- A camera head must stay at any tilt when its motor has no current. Without this part it is about 28 N mm too heavy below the tilt axis and 4 N mm too heavy behind it; less than 1 N mm may remain.
- Datum: the tilt axis where it crosses the lens axis; x forward, z up.
- Mounting face: the top of the zoom block at z 30, flat for 44 mm across and from x -38 to 36.7. It has two M2 threads, 3.5 mm deep, at x 1.8, y ±8.
- Above it, a round shell leaves 82 mm inside diameter about the lens axis.
- 4,000 pieces a year; dry indoor air.

The moment needed is mass times height, so the weight should be thin, dense and as high as the shell allows. Bright-drawn steel flat bar, 40 x 5 mm, is a stock section and needs only a saw cut and two holes. Hot-rolled bar won't do: its thickness may be 0.5 mm out, which is 10% of the weight and about 3 N mm. At the bar's edges, 20 mm from the middle, the shell's 41 mm radius leaves 35.8 mm of height, and the bar's top is at 35.

A length of 56 mm gives 56 x 40 x 5 mm³, or 88 g. Its centre is 32.5 mm above the axis, which makes 0.86 N x 32.5 = 28 N mm. Set 5 mm forward, it adds the 4 N mm wanted there. Aluminium would need about 2.6 times the thickness and would meet the shell. The 2.4 mm holes pass M2 screws, and zinc plating keeps rust off.

CAD program (CadQuery, mm):

```python
"""Balance weight. It brings the head's centre of mass onto the tilt axis, so that the head stays without power.

Here z 0 is the mounting face, 30 mm above the tilt axis; x and y are the brief's."""

import cadquery as cq

BLOCK_HOLE = 2.4
WEIGHT_L, WEIGHT_W, WEIGHT_T, WEIGHT_X, WEIGHT_SCREWS = 56, 40, 5, 5, [(1.8, 8), (1.8, -8)]  # flat bar on the block's top threads

weight = (
    cq.Workplane("XY")
    .center(WEIGHT_X, 0)
    .rect(WEIGHT_L, WEIGHT_W)
    .extrude(WEIGHT_T)
    .cut(cq.Workplane("XY").pushPoints(WEIGHT_SCREWS).circle(BLOCK_HOLE / 2).extrude(WEIGHT_T))
)

result = weight
```
